Inside a robot joint, this part carries a frameless motor's stator and the shaft's front ball bearing, and leads about 18 W of heat outward. The datum is the rear face of the gear's rim, with distances counted rearward. The rim has a 68 mm recess, 2 mm deep, and sixteen M4 screws on a 75 mm circle come 6.5 mm past the datum. The bearing, 32 mm across, lies from -2 to 2 mm. In front of it a spinning cam has its rear face at -2, with a 40 mm hollow reaching to -4. The stator stack, 70 mm across, runs from 7.5 to 26.5, with 66 mm windings 5 mm longer at each end. A rear plate closes the part at 32.5 with three M2 screws on a 74 mm circle. The surrounding link has an 85 mm bore for at least the first 5.5 mm. Build 2,000 a year.

Bearing and stator must share one axis, or the motor's air gap runs uneven. A single piece turned from 6061-T6 bar does that and conducts heat well.

A 1 mm pilot centres it in the gear rim. A 38 mm boss carries the bearing forward into the cam's hollow, with 1 mm of air round it, which saves length. The bearing's front lip is bored 30 mm.

The stack is bonded in a 70.05 mm bore against a shoulder. In front of that, a 67.2 mm bore clears the windings by 0.6 mm at the side and 1 mm at the end.

The front body is 84.9 mm across, so 0.05 mm of heat paste fills the gap to the link. Over 5.5 mm of length, with paste of 1 W/mK, 18 W costs about 0.6 K. That thick front also takes the M4 threads, 7 mm deep. Behind it the wall thins to 3.8 mm, just enough for the M2 threads.

The model, in CadQuery:

```python
"""Large motor carrier. z = 0 is the seam of the joint and z points forward; the brief's datum, the rear face of the gear's rim, lies at z = -63.5."""

import cadquery as cq

SEAM = 0.5
SLIP, BOND, EASY = 0.02, 0.05, 0.1  # play of a pilot, of a bonded seat, of a spigot that is put in by hand
PITCH = {2: 0.4, 4: 0.7}
BEARING_W, SEAL_W = 10, 4
DISC_T = 2
FRONT_BEARING = (25, 32, 4)
REAR_SCREWS = 3
REAR_ANGLE = 30
COIL_END_GAP, COIL_SIDE_GAP = 1, 0.6  # behind and round a motor's end windings
THROUGH_THREAD_L, CARRIER_PILOT_D, CARRIER_BOSS_D = 6.5, 68, 38  # of the large drive
EDGE = 0.3  # chamfer

# sizes of the large drive
mount_screws, pilot_d, neck_l = 16, 85, 11
gear_w, gear_rim, cam_dish, gear_pcd, gear_screws, gear_screw = 10, 2, 2, 75, 16, 4
cup_l = 24
motor_d, stack_l, coil_l, motor_rim = 70, 19, 5, 2

# stations are depths behind the seam of the joint
tie_angle = 180 / mount_screws
cup_front = neck_l + SEAM + SEAL_W + BEARING_W + DISC_T
gear_back = cup_front + cup_l + gear_w
spline_back = gear_back + gear_rim
ball_front = gear_back - cam_dish + 2
ball_back = ball_front + FRONT_BEARING[2]
stack_front = ball_back + 0.5 + coil_l
carrier_back = stack_front + stack_l + coil_l + COIL_END_GAP
can_d, rear_pcd = motor_d + 8, motor_d + 4
coil_room_d = motor_d - 2 * motor_rim + 2 * COIL_SIDE_GAP


def tap_drill(d, depth):
    """Diameter and depth of the hole that is drilled for a thread."""
    return d - PITCH[d], depth + 3 * PITCH[d]


# its pilot enters the circular spline's rim; heat paste fills the play round it in the link's bore
front, back = 1 - ball_front, -carrier_back
boss_r = CARRIER_BOSS_D / 2
rim_r = (CARRIER_PILOT_D - SLIP) / 2
pilot_r = (pilot_d - EASY) / 2
can_r = (can_d - 0.4) / 2
outside = [
    (boss_r - EDGE, front),
    (boss_r, front - EDGE),
    (boss_r, -gear_back - 1),
    (rim_r - EDGE, -gear_back - 1),
    (rim_r, -gear_back - 1 - EDGE),
    (rim_r, -spline_back),
    (pilot_r - EDGE, -spline_back),
    (pilot_r, -spline_back - EDGE),
    (pilot_r, -stack_front - 4 + EDGE),
    (pilot_r - EDGE, -stack_front - 4),
    (can_r, -stack_front - 4),
    (can_r, back + EDGE),
    (can_r - EDGE, back),
]

shoulder_r = (FRONT_BEARING[1] - 2) / 2
ball_r = FRONT_BEARING[1] / 2
coil_r = coil_room_d / 2
stack_r = (motor_d + BOND) / 2
inside = [
    (shoulder_r + EDGE, front),
    (shoulder_r, front - EDGE),
    (shoulder_r, -ball_front + EDGE),
    (shoulder_r + EDGE, -ball_front),
    (ball_r, -ball_front),
    (ball_r, -ball_back + SEAM + EDGE),
    (ball_r + EDGE, -ball_back + SEAM),
    (coil_r, -ball_back + SEAM),
    (coil_r, -stack_front + EDGE),
    (coil_r + EDGE, -stack_front),
    (stack_r, -stack_front),
    (stack_r, back + EDGE),
    (stack_r + EDGE, back),
]

carrier = (
    cq.Workplane("XZ")
    .polyline(outside + inside[::-1])
    .close()
    .revolve(360, (0, 0), (0, 1))
)

# The circular spline's screws go through cap, housing and spline into the carrier, between the radial screws.
carrier = (
    carrier.copyWorkplane(cq.Workplane("XY", origin=(0, 0, -spline_back)))
    .polarArray(gear_pcd / 2, tie_angle, 360, gear_screws)
    .hole(gear_screw, THROUGH_THREAD_L + SEAM)
    .polarArray(gear_pcd / 2, tie_angle, 360, gear_screws)
    .hole(*tap_drill(gear_screw, THROUGH_THREAD_L + SEAM))
)

# rear screws; the workplane looks down, so its angles run the other way
rear = cq.Plane(origin=(0, 0, back), xDir=(1, 0, 0), normal=(0, 0, -1))
carrier = (
    carrier.copyWorkplane(cq.Workplane(rear))
    .polarArray(rear_pcd / 2, -REAR_ANGLE, 360, REAR_SCREWS)
    .hole(2, 5)
    .polarArray(rear_pcd / 2, -REAR_ANGLE, 360, REAR_SCREWS)
    .hole(*tap_drill(2, 5))
)

result = carrier
```
